- Closes the rod end of a 25 mm air cylinder, and guides and seals the rod. Air up to 10 bar.
- Datum: the inner face, toward the piston; outward is positive.
- Cylinder: widened to 26 for air up to 2.4, 25 bore from there to 9.4, then a 30° cone to a 26 seat. A circlip's inner face lies at 11, and its lugs reach in to 17.8 diameter.
- Moving coupling: comes as near as 13.2.
- Rod: 10 mm, in a 10 x 12 x 10 pressed bush, with a 10 x 14 x 4 lip seal whose wiper faces out.
- O-ring to the bore: 22.5 x 1.5.
- Elastic stop ring on the inner face: 3.5 thick, with a 15 bore lip 1.2 thick, opening to 16.6 above it. It must snap on, and metal must stay at least 1.2 below its top.
- Knock: 1,750 N outward.
- 4,000 a year.

The bush, the rod seal and the cylinder bore must share one axis. A round cap turned from 6061-T6 bar gets its pilot, bush seat and seal groove in one chucking, and is then anodised.

The 24.9 pilot centres it in the bore. The O-ring sits on a 22.6 groove, is squeezed 20%, and lies in the 25 bore short of the cone. A 25.9 rim passes the knock to the circlip.

Inside, the parts follow along the rod: the bush, a 0.8 web, then the seal in a 14 groove with its wiper reaching through a 12 mouth. They need more length than the rim's 11, so a 15.6 boss adds 1.7. It clears the circlip's lugs by 1.1 and the coupling by 0.5.

On the inner face a 15 neck under a 16.2 collar holds the stop ring's lip. This hub is 2.2 high, so the ring stands 1.3 clear.

The model, in FreeCAD:

```python
"""Front cap."""

import math
import FreeCAD as App
import Part
from FreeCAD import Vector

BORE = 25
EDGE = 0.3  # broken edges, and the mouths of holes
SEAT_ANGLE = 30
CAP_D, CAP_RIM = 25.9, 0.6  # the rim, between the seat's cone and the circlip
CAP_PILOT_D, BOSS_D = 24.9, 15.6  # the pilot centres the cap in the cylinder bore and carries its O-ring
FRONT_LAND = 11
FRONT_BOSS = 1.7
CAP_GROOVE_D, CAP_GROOVE_W, CAP_GROOVE_AT = 22.6, 2, 1.6  # from the circlip's face
HUB_D, HUB_NECK, HUB_L, COLLAR_D, COLLAR_LEAD = 15, 1.3, 2.2, 16.2, 0.5  # the cushion ring snaps over the collar
BUSH_D, BUSH_L = 12, 10  # wrapped bush to ISO 3547, in an H7 bore
WEB_D, WEB_T = 10.4, 0.8  # between bush and rod seal
ROD_SEAL_D, WIPER_HOLE = 14, 12
SEAL_GROOVE_W = 3.15
CAP_CONE = (CAP_D - CAP_PILOT_D) / 2 / math.tan(math.radians(SEAT_ANGLE))


def revolved(*points):
    """A half section (radius, z), revolved about z."""
    corners = [Vector(r, 0, z) for r, z in points]
    section = Part.Face(Part.makePolygon(corners + corners[:1]))
    return section.revolve(Vector(0, 0, 0), Vector(0, 0, 1), 360)


def sunk(d, depth, mouth=EDGE):
    """A flat-bottomed hole below z = 0, with a chamfered mouth."""
    return revolved((0, 0), (d / 2 + mouth, 0), (d / 2, -mouth), (d / 2, -depth), (0, -depth))


def groove(root_d, z, width):
    """An outside groove from z to z + width."""
    return revolved((root_d / 2, z), (BORE, z), (BORE, z + width), (root_d / 2, z + width))


def cap_blank(land, boss):
    """The cap before it is bored. The inner face is z = 0; the cushion's hub lies below it, the pilot, the rim and the boss above."""
    r, pilot, rim = CAP_D / 2, CAP_PILOT_D / 2, land - CAP_RIM
    cap = revolved((0, -HUB_L), (COLLAR_D / 2 - COLLAR_LEAD, -HUB_L), (COLLAR_D / 2, COLLAR_LEAD - HUB_L), (COLLAR_D / 2, 0),
                   (pilot - EDGE, 0), (pilot, EDGE), (pilot, rim - CAP_CONE), (r, rim),
                   (r, land - EDGE), (r - EDGE, land), (BOSS_D / 2, land), (BOSS_D / 2, land + boss - EDGE), (BOSS_D / 2 - EDGE, land + boss), (0, land + boss))
    cap = cap.cut(groove(HUB_D, -HUB_NECK, HUB_NECK))
    cap = cap.cut(groove(CAP_GROOVE_D, land - CAP_GROOVE_AT - CAP_GROOVE_W, CAP_GROOVE_W))
    return cap.removeSplitter()


ROD_SEAL_AT = BUSH_L - HUB_L + WEB_T  # in the front cap

cap = cap_blank(FRONT_LAND, FRONT_BOSS)
cap = cap.cut(Part.makeCylinder(WEB_D / 2, HUB_L + FRONT_LAND + FRONT_BOSS, Vector(0, 0, -HUB_L)))
bush_hole = sunk(BUSH_D, BUSH_L).rotated(Vector(0, 0, 0), Vector(1, 0, 0), 180)
cap = cap.cut(bush_hole.translated(Vector(0, 0, -HUB_L)))
cap = cap.cut(Part.makeCylinder(ROD_SEAL_D / 2, SEAL_GROOVE_W, Vector(0, 0, ROD_SEAL_AT)))
cap = cap.cut(sunk(WIPER_HOLE, FRONT_BOSS).translated(Vector(0, 0, FRONT_LAND + FRONT_BOSS)))

result = cap.removeSplitter()
Part.show(result)
```
